- Joins a robot leg's swing drive to the servo that lifts the leg. Three a year.
- Datum: centre of the drive hub's top face; the leg points outward.
- Hub: 20 mm wide, M3 threads 7 mm to front and rear, and a 3 mm drive pin standing 2.5 mm proud, 7 mm outward.
- Bearing pin on the axis: 5.04 mm shank up to 13 mm, with a cone at its foot widening to 7.97 mm.
- A fixed arm passes 16.5 mm above the hub.
- Lift servo: leans 30° outward, shaft 27.5 mm out and 14.5 mm up. Along the lean, its case ends 10 mm below the shaft and two M3 flange screws sit 14 mm below, 5 mm either side. A 1.5 mm plate lies under the flange; its seat faces rearward, 1.5 mm behind the axis.
- Strut: 4 mm rod parallel to the servo, 14 mm inboard of its centreline, 2.25 mm ahead of the axis, ending 18.5 mm below the shaft.
- Loads: 2.2 N m tipping, 0.8 N m drive torque.

Two directions meet here, the upright swing axis and a servo leaning at 30°. I mill the block from acetal, 21 mm thick, with the leaning outline cut in one plane so that only the holes need a jig.

Over the hub the block is 13 mm high. Two M3 cap screws stand on it with 3 mm heads, which leaves 0.5 mm under the fixed arm. The pin's hole is reamed to 5.00 mm for a press fit on 5.04 mm, and countersunk below for the pin's cone.

Friction under two screws is a poor way to carry torque, so the drive pin gets a reamed 3 mm hole. At stall it presses with 0.8 N m / 7 mm = 114 N, which is under 20 MPa on the acetal.

A step forms the servo's seat with two M3 threads. Beside it the strut stands in a blind hole almost 8 mm deep, held by a set screw from the rear.

The part in CadQuery (millimetres):

```python
"""Right swing block. Sits on the swing hub, centred by the swing pin and clocked by the drive pin, and holds the 1.5 mm plate, the lift servo's lower flange and the strut.
Drawn in (r, z, a), which are the program's X, Y and Z: r runs outward from the swing axis, z up and a to the rear. The origin is on the swing axis, 53.5 mm below the hub's top face."""

from math import cos, radians, sin, tan
import cadquery as cq

PITCHES = {2: 0.4, 2.5: 0.45, 3: 0.5}
SERVO_LENGTH, SERVO_NOSE, FLANGE_UNDER, HOLE_PITCH, HOLE_ROWS = 40, 10, 17.5, 48, (-5, 5)  # standard servo face: holes 48 x 10
SERVO_GAP = 0.3
SWING_HUB_T = 3.5
SWING_SCREW_R = 7
SWING_HUB_BORE = 8
DRIVE_PIN = (3, 6)
DECK_TOP = 36
SWING_Z = DECK_TOP + FLANGE_UNDER
ROD_HOLE = 4.1
LEAD_IN = 0.3
ROD_SEAT = 0.27
SWING_PIN_BORE = 5
SPIGOT_D = SWING_HUB_BORE - 0.03
LEAN = 30  # the lift servo leans outward; u runs up along it from its shaft, v across it
HUB_R, HUB_Z, HUB_A = 27.5, 68, 20.5
TIE_T = 1.5
SEAT_A = HUB_A - FLANGE_UNDER - TIE_T
STRUT_V = -14
STRUT_A = -2.25
STRUT_U = -18.5
ROOT_HALF, ROOT_PAD, ROOT_V, ROOT_U, ROOT_STEP_V, ROOT_SET_U, ROOT_R = 10.5, 13, (-18, 9), -17.5, -9.6, -14.5, 5  # half the thickness, height over the hub, reach across and down the lean, step, set screw, fillets
ROOT_HEEL, ROOT_SHOULDER, ROOT_HOLE = 5.5, 4.3, 3.2


def leaning(v, u):
    """(r, z) of a point that is given across and along the lift servo."""
    c, s = cos(radians(LEAN)), sin(radians(LEAN))
    return HUB_R + u * s + v * c, HUB_Z + u * c - v * s


def bore_cutter(at, along, d, depth, kind="drill", lead_in=LEAD_IN):
    """The room of a hole, with the drill's point and, on rod and pin seats, a lead-in."""
    r = d / 2
    mouth = [(r + lead_in, 0), (r, lead_in)] if kind in ("seat", "ream") else [(r, 0)]
    core = r - PITCHES[d] / 2 if kind == "tap" else r
    run_out = [(core, depth), (core, depth + 1.5)] if kind == "tap" else []
    tip = (run_out[-1][1] if run_out else depth) + core / tan(radians(59))
    cutter = (
        cq.Workplane("XZ")
        .polyline([(0, 0), *mouth, (r, depth), *run_out, (0, tip)])
        .close()
        .revolve(360, (0, 0, 0), (0, 1, 0))
    )
    return cutter.val().moved(cq.Location(cq.Plane(origin=at, normal=along)))


ROOT_TOP_U = -SERVO_NOSE - SERVO_GAP
FLANGE_HOLE_U = SERVO_LENGTH / 2 - SERVO_NOSE - HOLE_PITCH / 2
ROOT_BORES = [bore_cutter((*leaning(v, FLANGE_HOLE_U), SEAT_A), (0, 0, -1), 3, SEAT_A + ROOT_HALF, "tap") for v in HOLE_ROWS] + [
    bore_cutter((*leaning(STRUT_V, ROOT_TOP_U), STRUT_A), (-sin(radians(LEAN)), -cos(radians(LEAN)), 0), ROD_HOLE, ROOT_TOP_U - STRUT_U - ROD_SEAT, "seat"),
    bore_cutter((*leaning(STRUT_V, ROOT_SET_U), ROOT_HALF), (0, 0, -1), 3, ROOT_HALF - STRUT_A - 0.8, "tap"),
    bore_cutter((0, SWING_Z, 0), (0, 1, 0), SWING_PIN_BORE, ROOT_PAD + 2, "ream", lead_in=(SPIGOT_D - SWING_PIN_BORE) / 2 + 0.1),
    bore_cutter((SWING_SCREW_R, SWING_Z, 0), (0, 1, 0), DRIVE_PIN[0], DRIVE_PIN[1] - SWING_HUB_T + 0.5, "ream"),
    *[bore_cutter((0, SWING_Z, a), (0, 1, 0), ROOT_HOLE, ROOT_PAD + 1) for a in (-SWING_SCREW_R, SWING_SCREW_R)]]


r, z = leaning(0, ROOT_U)
under, shoulder = (r + (z - SWING_Z) / tan(radians(LEAN)), SWING_Z), (ROOT_SHOULDER, SWING_Z + ROOT_PAD)
inner = [leaning(ROOT_V[0], ROOT_TOP_U), shoulder, (-ROOT_HEEL + 2, SWING_Z + ROOT_PAD), (-ROOT_HEEL, SWING_Z + ROOT_PAD - 2), (-ROOT_HEEL, SWING_Z)]
part = (
    cq.Workplane("XY")
    .workplane(offset=-ROOT_HALF)
    .polyline([*inner, under, leaning(ROOT_V[1], ROOT_U), leaning(ROOT_V[1], ROOT_TOP_U)])
    .close()
    .extrude(2 * ROOT_HALF)
    .edges(cq.selectors.NearestToPointSelector((*under, 0)) + cq.selectors.NearestToPointSelector((*shoulder, 0)))
    .fillet(ROOT_R)
)
step = (
    cq.Workplane("XY")
    .workplane(offset=SEAT_A)
    .polyline([leaning(ROOT_STEP_V, 0), leaning(ROOT_STEP_V, -30), leaning(20, -30), leaning(20, 0)])
    .close()
    .extrude(ROOT_HALF)
)
part = part.cut(step)
for cutter in ROOT_BORES:
    part = part.cut(cq.Workplane(obj=cutter))

result = part
```
